The telescoping arms of a demining vehicle slide on plastic pads. The arms are welded boxes, so the gap at each pad differs from machine to machine, and something must fill the difference.

- Each pad is 80 x 100 mm with 8 mm corner radii, and 8 mm thick.
- Measured from the pad's centre, two screws pass at 28 mm each way along the 100 mm side. Eight of the pads have M6 screws and four have M8.
- The gap between inner and outer arm is 10.5 mm nominal, and anything from 9 to 12.5 mm after welding. The sliding play must end up at 0.5 mm.
- The worst pad presses with 45 kN.
- Rain and soil enter the arm.
- Twelve places per vehicle, 480 a year. Fitters choose on the spot.

Pad, play and gap leave 0.5 to 4 mm to fill, and 2 mm in the nominal arm. That is a flat shim, cut from sheet in a range of thicknesses; the one shown is the 2 mm.

It has the pad's full outline, 80 x 100 mm with 8 mm corners. The pad is then backed everywhere and cannot bow into a hollow. At 45 kN the pressure is about 6 MPa, which any steel carries, so it is mild steel S235.

Both holes are 9 mm. They clear the M8 screws and also take the M6 ones, so the fitter has one pattern to stock and cannot pick the wrong one. The screws locate the pad, and the shim needs no close fit.

Laser cutting suits several thicknesses with no tooling. Zinc plating keeps rust from thickening the stack.

The model, in build123d:

```python
"""Pad shim."""

from math import radians, sin, tan
from build123d import *

def oblong(x0, x1, z0, z1, r=0):
    return [(x0, z0, r), (x1, z0, r), (x1, z1, r), (x0, z1, r)]


METRIC = {
    4: (0.7, 4.5, 7, 2.8, 3.2, 4.4),
    5: (0.8, 5.5, 8, 3.5, 4.7, 6.2),
    6: (1, 6.6, 10, 4, 5.2, 7),
    8: (1.25, 9, 13, 5.3, 6.8, 9.2),
    10: (1.5, 11, 16, 6.4, 8.4, 11.4),
    12: (1.75, 13.5, 18, 7.5, 10.8, 14.4),
    16: (2, 17.5, 24, 10, 14.8, 19.6),
}
CLEAR = {m: row[1] for m, row in METRIC.items()}
PAD = (80, 100, 8)
PAD_SCREWS = [(0, -28), (0, 28)]
PAD_SHIM_T = 2


def flat(corners):
    """The face inside an outline, its corners rounded as they say."""
    spots = [Vector(c[0], c[1]) for c in corners]
    edges, ends = [], []
    for k, corner in enumerate(corners):
        here, r = spots[k], corner[2] if len(corner) > 2 else 0
        back, on = ((spots[(k + i) % len(spots)] - here).normalized() for i in (-1, 1))
        half = radians(back.get_angle(on)) / 2
        ends.append((here + back * (r / tan(half)), here + on * (r / tan(half))))
        if r:
            crown = here + (back + on).normalized() * (r / sin(half) - r)
            edges.append(Edge.make_three_point_arc(ends[k][0], crown, ends[k][1]))
    edges += [Edge.make_line(a[1], b[0]) for a, b in zip(ends, ends[1:] + ends[:1]) if (a[1] - b[0]).length > 1e-6]
    face = Face(Wire.combine(edges, 1e-5)[0])
    return face if face.normal_at().Z > 0 else -face


class Outline(BaseSketchObject):
    def __init__(self, corners, mode=Mode.ADD):
        super().__init__(flat(corners), mode=mode)


def holes(centres, d):
    """Round holes in the sketch at hand."""
    with Locations(*centres):
        Circle(d / 2, mode=Mode.SUBTRACT)


def plan(z):
    return Plane.XY.offset(z)


def cut_plate(plane, corners, t, *drilled):
    """A flat plate about its middle plane, with holes given as (centres, diameter)."""
    with BuildPart() as part:
        with BuildSketch(plane):
            Outline(corners)
            for centres, d in drilled:
                holes(centres, d)
        extrude(amount=t / 2, both=True)
    return part.part


def way_outline(way, margin):
    w, h, r = way
    return oblong(-w / 2 - margin, w / 2 + margin, -h / 2 - margin, h / 2 + margin, r + margin)


size = PAD
t = PAD_SHIM_T
screws = PAD_SCREWS
d = CLEAR[8]

result = cut_plate(plan(t / 2), way_outline((*size[:2], 8), 0), t, (screws, d))
```
